The upper bearing of a steering servo's output shaft sits in the plastic top case.

- Seat: round bore 9.00 ± 0.045 mm, 2.5 mm deep, open below. A roof with a 6.6 mm hole closes it above.
- Shaft: acetal, 6.00 mm, entering from below after the bearing is in place. A 6.9 mm shoulder comes up against the bearing's underside and may thrust on it.
- Load: up to 61 N sideways at stall; slow swinging through 180°.
- The bearing must stay put in its seat without other parts, and the shaft must never bind, dry or in damp air.
- Quantity: 200,000 a year.

At 61 N on 6 × 2.5 mm the pressure is 4 MPa, so a plain plastic ring will do. Moulded PA6 runs well against an acetal shaft and costs little.

The ring is 9.10 mm outside, a 0.10 mm press in its seat. The press closes the bore, and damp air swells the nylon and closes it further. The bore is therefore moulded at 6.20 mm. If about half the press reaches the bore, 0.15 mm of play is left when dry, and damp air can use up part of that. The cost is a slightly looser shaft in dry weather.

The ring's outside is moulded to ±0.045 mm, like the seat, so the press runs from 0.19 mm down to 0.01 mm, and even the loosest ring is held. A 9.06 mm outside would press less on the case, but its press would run down to a gap of 0.03 mm, and a loose ring can drop out. At the tightest press the shaft still has about 0.1 mm of play when dry.

Chamfers of 0.1 mm ease the ring into the case at its upper outer edge and the shaft into the ring at its lower inner edge. A flat on the rim, 4 mm from the axis, holds the gate, so its stub cannot scrape the seat.

The part in CadQuery (millimetres):

```python
"""Output bushing."""

import cadquery as cq

BORE_LEAD_IN = 0.1
JOURNAL_PLAY = 0.06
JOURNAL_D = 6
BUSH_D = 9
BUSH_L = 2.5
BUSH_PRESS, BUSH_CLOSING = 0.1, 0.14  # the bushing is pressed into the top case; its bore is moulded larger, for a tight press and damp air close it
GATE_FLAT_R = 4  # a flat on the bushing's rim keeps the stub of its gate off the seat

bush = (
    cq.Workplane("XY")
    .circle((BUSH_D + BUSH_PRESS) / 2)
    .circle((JOURNAL_D + JOURNAL_PLAY + BUSH_CLOSING) / 2)
    .extrude(BUSH_L)
    .faces(">Z").edges(cq.selectors.RadiusNthSelector(-1)).chamfer(BORE_LEAD_IN)
    .faces("<Z").edges(cq.selectors.RadiusNthSelector(0)).chamfer(BORE_LEAD_IN)
)
beyond_flat = (
    cq.Workplane("YZ")
    .workplane(offset=GATE_FLAT_R)
    .rect(2 * BUSH_D, 2 * BUSH_D)
    .extrude(BUSH_D)
)

result = bush.cut(beyond_flat)
```
